- Covers the mains-voltage terminals on the side of a router spindle and holds its cable gland.
- Datum: the spindle's flat face and the centre of four M4 threads at 52 × 52.
- Terminal block on that face: 47 × 17, 12 high. Wires loop over it, up to 27 from the face.
- Gland: M20 × 1.5, 8 of thread, hexagon 24 across flats, pointing to the spindle's rear.
- Rubber gasket, 3 thick, under the box; it should be squeezed by about a fifth.
- The box may stand up to 45 off the face.
- The face reaches about 85 °C; dust and chips outside; opened only with a tool.
- 5,000 a year.

Live terminals on a hot motor call for an insulating, flame-retardant cover: PA6-GF30 V0, moulded with 2.5 mm walls and 2° of draft.

The base is 64 mm square. Above it the box becomes an octagon, which frees the four corners for screws that can be reached from outside. It is 29.5 mm high, and its ceiling lies 28.4 mm off the face, just over the looped wires.

Four Ø7 feet stand 2.4 mm below the base, pass through the gasket and stop on the metal. They set the squeeze at 0.6 mm, provided that the screws are tightened to only about 0.5 N·m. Each then pulls about 625 N, at most 28 MPa on a foot's 22.6 mm². The 3 N·m usual for M4 in steel would put about 166 MPa on it and crush the hot plastic.

The wall alone is too thin for the gland, so a pad inside and a Ø24 boss outside give its thread the full 8 mm. The port needs a side core in the mould. Its axis is 15 mm above the base, which keeps the gland's hexagon off the spindle.

The part in build123d (millimetres):

```python
"""Terminal box. z = 0 is its base, 2.4 above the spindle's face, on which the feet stand; +y points to the gland."""

from math import radians, tan
from build123d import *

CLEARANCE = {3: 3.4, 4: 4.5}
BOX_W = 64
BOX_H = 29.5
BOX_FLANGE = 7.5
BOX_R = 6
BOX_DRAFT = 2
BOX_SCREWS = 52
BOX_RIM, BOX_RECESS, FLASH_H = 2, 1, 0.6
FLASH = [(-3, 16), (-0.5, 2), (-4, 2), (3, -16), (0.5, -2), (4, -2)]
GLAND_M, GLAND_UP, GLAND_FACE, GLAND_BOSS = 20, 15, 34, 24  # M20 x 1.5 port
GASKET_T = 3
BOX_WALL = 2.5
BOX_BOSS = 11
BOX_FOOT_D = 7
GLAND_L = 8
GASKET_SQUEEZE = 0.6
BOX_FOOT_H = GASKET_T - GASKET_SQUEEZE  # four feet pass through the gasket and take the screws' force
UP = (Align.CENTER, Align.CENTER, Align.MIN)
DOWN = (Align.CENTER, Align.CENTER, Align.MAX)


def corners(w, h):
    return [(-w / 2, -h / 2), (w / 2, -h / 2), (w / 2, h / 2), (-w / 2, h / 2)]


def box_body(wall=0):
    """An octagon on a square base."""
    with BuildPart() as body:
        with BuildSketch():
            RectangleRounded(BOX_W - 2 * wall, BOX_W - 2 * wall, BOX_R - wall)
        extrude(amount=BOX_FLANGE - wall, taper=BOX_DRAFT)
        with BuildSketch():
            RegularPolygon(BOX_W / 2 - wall, 8, major_radius=False, rotation=22.5)
        extrude(amount=BOX_H - (wall + BOX_RECESS if wall else 0), taper=BOX_DRAFT)
        fillet(body.edges().group_by(Axis.Z)[-1], 0.8)
    return body.part


def box_room():
    with BuildPart() as room:
        add(box_body(BOX_WALL))
        with Locations(*corners(BOX_SCREWS, BOX_SCREWS)):
            Cone(BOX_BOSS / 2, BOX_BOSS / 2 + 0.2, BOX_FLANGE, align=UP, mode=Mode.SUBTRACT)
        with BuildSketch(Plane.XY.offset(BOX_H)), Locations((0, GLAND_FACE)):  # a pad that takes all of the gland's thread
            Rectangle(GLAND_BOSS, 2 * GLAND_L)
        extrude(amount=GLAND_UP - GLAND_BOSS / 2 - BOX_H, taper=1, mode=Mode.SUBTRACT)
    return room.part


GLAND_PLANE = Plane((0, GLAND_FACE, GLAND_UP), x_dir=(1, 0, 0), z_dir=(0, 1, 0))
port = GLAND_M

with BuildPart() as box:
    add(box_body())
    with BuildSketch(Plane.XY.offset(BOX_H)):
        RegularPolygon(BOX_W / 2 - BOX_H * tan(radians(BOX_DRAFT)) - BOX_RIM, 8, major_radius=False, rotation=22.5)
    extrude(amount=-BOX_RECESS, mode=Mode.SUBTRACT)
    with BuildSketch(Plane.XY.offset(BOX_H - BOX_RECESS)):
        Polygon(*FLASH, align=None)
    extrude(amount=FLASH_H, dir=(0, 0, 1))
    with Locations(GLAND_PLANE):
        Cone(GLAND_BOSS / 2 + 0.2, GLAND_BOSS / 2, 4, align=DOWN)
        Hole(port / 2, GLAND_L)
    add(box_room(), mode=Mode.SUBTRACT)
    with Locations(*corners(BOX_SCREWS, BOX_SCREWS)):
        Cylinder(BOX_FOOT_D / 2, BOX_FOOT_H, align=DOWN)
        Hole(CLEARANCE[4] / 2)

result = box.part
```
